On each side of a mobile robot, a drive wheel and a front caster share one rocking beam. Please design the beam; we need 240 a year.

Origin on the wheel's axis, 100 mm above the ground, x forward, z up.

- Gear motor: Ø80 body passing through, flange 8 mm thick, six M6 × 16 at radius 47.
- Pivot: a Ø44 boss at (200, 0), welded in.
- Travel stop: a Ø25 bar at (100, 5), welded in.
- Caster: swivel axis at x = 385, wheel trailing by 35 mm, on a 10 mm pad whose underside is at z = 30. The pad starts at x = 305 and is welded to the beam's outer side. The caster stands 49 mm outboard of the beam's middle.

The frame is 42 mm inboard of the beam's inner face, and the tyre begins 29 mm outboard of it. The floor's top lies at z = −60, with an opening from x = −106 to 106 round the wheel and the beam. The pivot carries up to 1.5 kN.

All but the caster mounts square to one plane, so a flat plate does the job: laser-cut from 10 mm S355, drilled and tapped, then welded to boss, bar and pad.

- Ten millimetres give the M6 × 16 screws 8 mm of thread behind the motor's flange, without nuts.
- With its wheel swung forward to x = 420, the caster takes 1,500 × 200 / 420 = 714 N. The plate is slimmest just behind the pad, 36 × 10 mm. There the bending stress is 714 × 114 / 2,160 = 38 MPa.
- With its wheel swung outward, 49 + 35 = 84 mm from the beam's middle, the caster also twists this section, with about 66 MPa of shear. Both are low for S355, which leaves room for bumps.
- Toward the pivot the plate deepens to 69 mm, because the moment grows and the Ø44.3 hole takes out the middle.
- Round the motor it ends in a disc of radius 54.5, which has room to dip into the floor's opening as the beam rocks.
- Holes for boss and bar are 0.3 mm over size, so both drop in before welding.

CAD program (build123d, mm):

```python
"""Bogie plate. It lies about y = 0; its origin is under the wheel's axis."""

import math
from build123d import *

WHEEL_D = 200
BOGIE_T = 10
PIVOT_X = 200
BOSS_D = 44
STOP_AT = (100, 105)
STOP_BAR = (25, 64)
DRIVE_D = 80
DRIVE_BOLT_R = 47
CASTER_X = 385
CASTER_H = 130
CUT = Mode.SUBTRACT


def polar(r, angle):
    return r * math.cos(math.radians(angle)), r * math.sin(math.radians(angle))


def outline(points, plane=Plane.XY):
    """A closed sketch through corners (u, v) or (u, v, radius)."""
    ends = []
    for before, corner, after in zip([points[-1], *points], points, [*points[1:], points[0]]):
        here = Vector(corner[:2])
        if len(corner) == 2 or not corner[2]:
            ends.append((here, None, here))
            continue
        a, b = (Vector(before[:2]) - here).normalized(), (Vector(after[:2]) - here).normalized()
        half = math.radians(a.get_angle(b)) / 2
        reach = corner[2] / math.tan(half)
        ends.append((here + a * reach, here + (a + b).normalized() * corner[2] * (1 / math.sin(half) - 1), here + b * reach))
    with BuildSketch(plane) as sketch:
        with BuildLine():
            for (start, middle, end), following in zip(ends, [*ends[1:], ends[0]]):
                if middle is not None:
                    ThreePointArc(start, middle, end)
                if (following[0] - end).length > 1e-6:
                    Line(end, following[0])
        make_face()
    return sketch.sketch


AXLE_Z = WHEEL_D / 2


def drive_screws():
    return [polar(DRIVE_BOLT_R, a) for a in range(30, 390, 60)]


r = DRIVE_BOLT_R + 7.5
with BuildPart() as part:
    with BuildSketch(Plane.XZ):
        add(outline([(0, AXLE_Z - 31), (PIVOT_X + 30, AXLE_Z - 31, 30), (CASTER_X - 90, CASTER_H - 6, 30), (CASTER_X + 30, CASTER_H - 6, 5), (CASTER_X + 30, 160, 5),
                     (CASTER_X - 95, 160, 60), (PIVOT_X, AXLE_Z + 38, 60), (0, AXLE_Z + 38)]))
        with Locations((0, AXLE_Z)):
            Circle(r)
            Circle(DRIVE_D / 2 + 0.2, mode=CUT)
            with Locations(*drive_screws()):
                Circle(3, mode=CUT)
        with Locations((PIVOT_X, AXLE_Z)):
            Circle(BOSS_D / 2 + 0.15, mode=CUT)
        with Locations(STOP_AT):
            Circle(STOP_BAR[0] / 2 + 0.15, mode=CUT)
    extrude(amount=BOGIE_T / 2, both=True)

result = part.part
```
